- Holds 800 to 1,000 mL of watery sample in a swing-out centrifuge bucket. The pellet must be visible. Reused; 50,000 a year.
- Datum: bucket floor and bottle axis.
- Bucket: 99 mm bore, 130 mm deep, flat floor, 17 mm corner radius.
- Closed cap: stop bead 58 mm across at 174 mm; soft sealing ring 55.8 mm across at 171.2 mm, to be squeezed 0.25 mm a side; skirt edge at 161 mm, 68.2 mm across.
- Cap thread: one start, right-hand, 4.23 mm pitch, 62.9 mm root, 60.9 mm crest. Its 10° load flank faces up and starts at 164.3 mm, opposite +x.
- Spin: 8 MPa at the floor, 1.1 MPa at the bucket's mouth; the cap presses with 420 N.
- Mouth at least 45 mm clear; mass up to 215 g.
- -40 °C closed, with 900 mL at most, as ice needs 9% more room; 121 °C empty, with the cap loose.
- Hollow ware here starts as a 40 mm extruded tube.

The bucket has to carry the 8 MPa, so the body is 98.2 mm across: 0.4 mm of play a side strains the wall only 0.8%. The 17.5 mm heel and a base dished by just 0.25 mm settle onto the bucket.

Clear PC shows the pellet and stands the autoclave. Blown from the 40 mm tube, it grows 2.5 times in diameter. The wall is 2.8 mm: above the bucket it sees 1.1 × 47.7 / 2.8 = 19 MPa, under a third of yield, and the bottle weighs about 190 g.

The neck is 60 mm outside and 54.4 mm inside. Its thread stands 1.2 mm proud, so it takes nothing from the wall, and runs 1.75 turns down from 170.4 mm.

A blown bore is too uneven to seal, so the rim is faced and a 15° seat bored 4.5 mm deep. It measures 55.3 mm where the ring bears, which gives the 0.25 mm squeeze. The weld across the base needs spin tests.

The model, in CadQuery:

```python
"""Bottle."""

from math import pi, radians, tan
import cadquery as cq

NECK_D = 60  # the thread stands outside the neck's full wall
PITCH = 4.23
NECK_TURNS = 1.75  # runs on past the start of the cap's thread
THREAD_DEPTH = 1.2
CREST_W = 1
LOAD_FLANK = 10
BACK_FLANK = 45
RUN_OUT_R = 4  # each end of a thread curves into its wall
RUN_OUT_ANGLE = 50
RIDGE_FOOT = 0.3  # how far a thread's section reaches into its wall
THREAD_Z = 170.4  # load flank at the neck thread's start, which leaves 1.2 of plain neck under the rim, exact size
BODY_D = 98.2  # goes into the bucket of a 1 L rotor
WALL = 2.8
HEEL_R = 17.5
BASE_RING_D = 46
BASE_RING_W = 2
BASE_RING_DEPTH = 0.3
PUSH_UP = 0.25  # a dish so shallow that it lies down on the bucket's floor without yielding
GATE_MARK_D = 10
GATE_MARK_DEPTH = 0.3  # only a dimple on the weld, as a blown tube has no gate; so shallow that the base shrinks clear of the mould
SHOULDER_Z = 155.5  # where the shoulder's slope meets the neck
SHOULDER_SLOPE = 20
SHOULDER_R = 12
NECK_R = 3
RIM_Z = 174
RIM_CHAMFER = 0.3
MOUTH_D = NECK_D - 2 * WALL
SEAT_H = 4.5  # tapered seat for the cap's sealing ring, cut deeper than the blown bore strays
SEAT_ANGLE = 15
SEAT_D = MOUTH_D + 2 * SEAT_H * tan(radians(SEAT_ANGLE))


def corner(r, z):
    return cq.selectors.NearestToPointSelector((r, z, 0))


def ridge(root_d, depth, turns):
    """A thread on root_d, inward if depth is negative. Its load flank looks down, starts at +x and z = 0, and winds down."""
    root, side = root_d / 2, depth / abs(depth)
    load, back = tan(radians(LOAD_FLANK)), tan(radians(BACK_FLANK))
    foot, crest, crest_z, high = root - side * RIDGE_FOOT, root + depth, abs(depth) * load, abs(depth) + RIDGE_FOOT
    helix = cq.Wire.makeHelix(PITCH, turns * PITCH, root).rotate(cq.Vector(0, 0, 0), cq.Vector(1, 0, 0), 180)
    points = [
        (foot, crest_z - high * load),
        (crest, crest_z),
        (crest, crest_z + CREST_W),
        (foot, crest_z + CREST_W + high * back),
    ]
    section = cq.Workplane("XZ").placeSketch(cq.Sketch().polygon(points + points[:1]))

    # The run-outs turn about an axis square to the helix, given in the section's own plane
    pivot = (root - side * RUN_OUT_R, 0, 0)
    ahead = (pivot[0], side * pi * root_d, side * PITCH)
    behind = (pivot[0], -side * pi * root_d, -side * PITCH)
    start = section.revolve(RUN_OUT_ANGLE, pivot, ahead)
    end = (
        section.revolve(RUN_OUT_ANGLE, pivot, behind)
        .rotate((0, 0, 0), (0, 0, 1), -360 * turns)
        .translate((0, 0, -turns * PITCH))
    )
    return section.sweep(cq.Workplane(obj=helix), isFrenet=True).union(start).union(end)


def neck_thread():
    return ridge(NECK_D, THREAD_DEPTH, NECK_TURNS).translate((0, 0, THREAD_Z))


def bottle_outside(top):
    """The bottle as a solid, with its plain neck running up to z = top."""
    body, neck, ring = BODY_D / 2, NECK_D / 2, BASE_RING_D / 2
    shoulder = SHOULDER_Z - (body - neck) * tan(radians(SHOULDER_SLOPE))
    mark_r = ((GATE_MARK_D / 2) ** 2 + GATE_MARK_DEPTH**2) / (2 * GATE_MARK_DEPTH)
    outline = (
        cq.Workplane("XY")
        .moveTo(0, PUSH_UP + GATE_MARK_DEPTH)
        .radiusArc((GATE_MARK_D / 2, PUSH_UP), mark_r)
        .lineTo(ring - BASE_RING_W / 2, 0)
        .threePointArc((ring, BASE_RING_DEPTH), (ring + BASE_RING_W / 2, 0))
        .lineTo(body, 0)
        .lineTo(body, shoulder)
        .lineTo(neck, SHOULDER_Z)
        .lineTo(neck, top)
        .lineTo(0, top)
        .close()
    )
    half = (
        cq.Sketch()
        .face(outline.val())
        .vertices(corner(body, 0))
        .fillet(HEEL_R)
        .reset()
        .vertices(corner(body, shoulder))
        .fillet(SHOULDER_R)
        .reset()
        .vertices(corner(neck, SHOULDER_Z))
        .fillet(NECK_R)
        .reset()
    )
    return cq.Workplane("XZ").placeSketch(half).revolve(360, (0, 0, 0), (0, 1, 0))


thread = neck_thread()
bottle = bottle_outside(RIM_Z).faces(">Z").shell(-WALL)

# Seat of the seal, and the rim's edge
seat = cq.Solid.makeCone(MOUTH_D / 2, SEAT_D / 2, SEAT_H, pnt=cq.Vector(0, 0, RIM_Z - SEAT_H))
bottle = bottle.cut(cq.Workplane(obj=seat))
bottle = bottle.faces(">Z").edges(cq.selectors.RadiusNthSelector(-1)).chamfer(RIM_CHAMFER)

result = bottle.union(thread)
```
